- Where it works: a motor's power lead leaves a small plastic cover screwed to the motor's flat side. The bush seals the exit and holds the lead against pull, push and twist.
- Datum: the motor's side; heights from there.
- Lead: 7.5 mm across, axis at 6.5 mm, parallel to the side.
- Cover: its room is 15.6 mm wide at the motor and 14.4 mm at its roof, 11.4 mm up. The end wall is 2.2 mm thick, with an arched notch open to the motor: 9.4 mm wide round the lead, flanks leaning out 2.5°.
- The cover goes on last, straight towards the motor, over the wired lead.
- Room: 6 mm along the lead inside the wall; outside, no higher than 13 mm.
- Dust, about 80 °C; 10,000 a year.

As the cover comes down over the wired lead, it can do the clamping itself. I make the bush 0.3 mm oversize at its sides, top and foot, and give it a bore of 7.5 mm, the lead's own size. In the notch, 1.25 mm of rubber over the lead is pressed into 0.95 mm, a squeeze of 24%.

A block inside the wall fills the end of the room; it is 5 mm long, and its flat sides stop it from turning. An arched neck passes through the notch, and a collar 12 mm wide and 1.5 mm long lies outside. Between block and collar is a groove of 2.2 mm for the wall, so pull and push both end on the cover.

The foot is flat and presses on the motor's side. NBR is compression moulded round a loose pin that forms the bore. The bush has no slit, so it must be threaded on before the plug is fitted.

The model, in FreeCAD:

```python
"""Power bush. As moulded, oversize all round: the cover closes it on the lead, and the cover's wall lies in its groove against pull, push and twist.
The motor's side is z = -1, and Z points away from it; Y points outwards along the lead."""

import math
import FreeCAD as App
import Part
from FreeCAD import Vector

FRAME = 80
CORE_DRAFT = 2.5
LEAD_IN = 0.4
TERMINAL_PLAN = [(8, -15), (16, -11), (16, 12.5), (12, 15)]
ROOM_W, ROOM_FROM, ROOM_TO, ROOM_H = 15.6, -11.5, 12.8, 10.4
FOOT_H = 1
POWER_D = 7.5
POWER_Y = -46.5
POWER_COLLAR_D, POWER_COLLAR_H = 12, 1.5
NOTCH_W, POWER_BUSH_L, BUSH_OVER = 9.4, 5, 0.3
TERMINAL_Y = -FRAME / 2 - FOOT_H
POWER_Z = TERMINAL_Y - POWER_Y
TERMINAL_TOP = TERMINAL_PLAN[-1][1]


def slope(degrees):
    return math.tan(math.radians(degrees))


def polar(radius, degrees):
    return (radius * math.cos(math.radians(degrees)), radius * math.sin(math.radians(degrees)))


def mirrored(half):
    return half + [(-x, y) for x, y in half[::-1]]


def terminal_room(over=0):
    sections = []
    for z, width, start, end in ((-FOOT_H - over, ROOM_W, ROOM_FROM, ROOM_TO), (ROOM_H + over, ROOM_W - 1.2, ROOM_FROM + 2.5, ROOM_TO - 0.2)):
        points = [Vector(x, y, z) for x, y in mirrored([(width / 2 + over, start), (width / 2 + over, end)])]
        sections.append(Part.makePolygon(points + points[:1]))
    room = Part.makeLoft(sections, True, True)
    edges = [e for e in room.Edges if e.CenterOfMass.z > -FOOT_H - over + 0.01]
    return room.makeFillet(1 + over, edges)


def arch(width, start, end):
    """An arch over the power lead, with leaning flanks that reach down to the motor's side."""
    x, y = polar(width / 2, CORE_DRAFT)
    foot = -FOOT_H - BUSH_OVER
    spread = x + (POWER_Z + y - foot) * slope(CORE_DRAFT)
    right = Vector(x, start, POWER_Z + y)
    left = Vector(-x, start, POWER_Z + y)
    flanks = Part.makePolygon([right, Vector(spread, start, foot), Vector(-spread, start, foot), left])
    crown = Part.Arc(left, Vector(0, start, POWER_Z + width / 2), right).toShape()
    return Part.Face(Part.Wire(flanks.Edges + [crown])).extrude(Vector(0, end - start, 0))


def lead_bore():
    return Part.makeCylinder(POWER_D / 2, FRAME, Vector(0, ROOM_TO - FRAME / 2, POWER_Z), Vector(0, 1, 0))


bush_from = ROOM_TO - POWER_BUSH_L
collar_end = TERMINAL_TOP + POWER_COLLAR_H

bush = terminal_room(BUSH_OVER)
bush = bush.common(Part.makeBox(FRAME, FRAME, FRAME, Vector(-FRAME / 2, bush_from, -FRAME / 2)))
bush = bush.fuse(arch(NOTCH_W + 2 * BUSH_OVER, bush_from, TERMINAL_TOP)).removeSplitter()
bush = bush.fuse(arch(POWER_COLLAR_D, TERMINAL_TOP, collar_end)).removeSplitter()
rim = [e for e in bush.Edges if e.CenterOfMass.y > collar_end - 0.01 and e.CenterOfMass.z > -FOOT_H]
bush = bush.makeFillet(LEAD_IN, rim)
bush = bush.cut(lead_bore())

result = bush
Part.show(result)
```
